A robot's white rear cover has a small port for its charging socket and main switch. It needs a lid that staff can open by hand without tools and that doesn't spoil the cover's curve.

Datum: middle of the opening, on the cover's outer face.

- Cover: 253 mm outside radius about a vertical axis, 3 mm thick.
- Opening: 42.8 mm square, with 12.4 mm corners.
- Behind it, a recess 36 mm square with 9 mm corners. Round the recess runs a ledge, 3.1 mm behind the cover's outer face. Two lands lie 8 mm below the datum, 13 mm above and below the middle. Each holds a 6 × 3 mm magnet, flush.
- Socket and switch come up to 11 mm below the datum.
- Indoors; opened perhaps daily. It may come off completely.
- 100 a year.

With magnets already in the recess, no hinge is needed: the lid pulls straight out. Its face is 42 mm square, which leaves a 0.4 mm gap all round, and follows the cover's 253 mm radius so that it lies flush.

Behind the face a 35.5 mm plug enters the recess with 0.25 mm of play a side. This centres the lid and stops it from sliding off its magnets. The plug ends 8 mm deep, on the lands, where two pockets of 6.2 × 3 mm take the matching magnets, glued in. That stays 3 mm clear of the socket. Between the magnets a pocket thins the lid to about 4 mm. A notch 10 mm wide in the lower edge is meant for a fingernail. Straight walls through the 3 mm face would give the nail nothing to pull on, as the ledge lies only 0.1 mm behind that. So the notch is undercut from 1.2 mm below the face, 2 mm upward and 1 mm to each side. This leaves a lip 1.2 mm thick to hook. The undercut runs on to 4 mm deep, 0.75 mm into the plug's lower side, so that no thin film stays at the back of the curved face.

Curved face, plug and pockets come in one piece by printing from nylon powder, with no tool to pay for at 100 a year. It is painted white to match the cover.

CAD program (OpenSCAD, mm):

```openscad
// Port flap, drawn where it stands on the robot: the origin is on the cover's axis at floor level, and Z is up.
// The brief's datum is PORT, whose z points out of the cover.

$fn = 96;

WALL = 3;
BASE_R = 253;
PORT_AT = 217.5;
PORT_Z = 175;
PORT_W = 42;
SIDES = [1, -1];
MAGNETS = [for (side = SIDES) [0, side * 13]];
MAGNET = [6, 3];
MAGNET_DEPTH = 8;
eps = 0.1;

module box_outline(length, width, r) {
    offset(r = r) square([length - 2 * r, width - 2 * r], center = true);
}

module prism(z0, z1) {
    translate([0, 0, z0]) linear_extrude(z1 - z0) children();
}

// x along the wall, y up, z out of it
module at_port() {
    rotate([0, 0, PORT_AT])
        translate([BASE_R, 0, PORT_Z])
            rotate([90, 0, 90])
                children();
}

// A piece of the drum's wall with square edges and round corners
module panel(r = 12) {
    half_angle = PORT_W / 2 / BASE_R * 180 / PI;
    length = 1.5 * PORT_W;

    translate([0, 0, -BASE_R])
        intersection() {
            rotate([90, 0, 0])
                linear_extrude(PORT_W + 2, center = true)
                    difference() {
                        circle(BASE_R, $fn = 720);
                        circle(BASE_R - WALL, $fn = 720);
                    }
            // each end is square to the wall, and so are its round corners
            rotate([0, half_angle, 0])
                prism(BASE_R - 15, BASE_R + 1)
                    translate([-length / 2, 0]) box_outline(length, PORT_W, r);
            rotate([0, -half_angle, 0])
                prism(BASE_R - 15, BASE_R + 1)
                    translate([length / 2, 0]) box_outline(length, PORT_W, r);
        }
}

module flap() {
    difference() {
        union() {
            panel();
            prism(-MAGNET_DEPTH, -2) box_outline(PORT_W - 6.5, PORT_W - 6.5, 9);  // plug
        }
        prism(-MAGNET_DEPTH - eps, -4) box_outline(PORT_W - 10, 16, 3);
        for (p = MAGNETS)
            translate([p[0], p[1], -MAGNET_DEPTH - eps])
                cylinder(d = MAGNET[0] + 0.2, h = MAGNET[1] + eps);
        // nail notch
        prism(-WALL - 1, 1) translate([0, -PORT_W / 2]) box_outline(10, 4, 1.5);
        // its undercut, which leaves a lip to hook
        prism(-WALL - 1, -1.2) translate([0, -PORT_W / 2]) box_outline(12, 8, 1.5);
    }
}

at_port() flap();
```
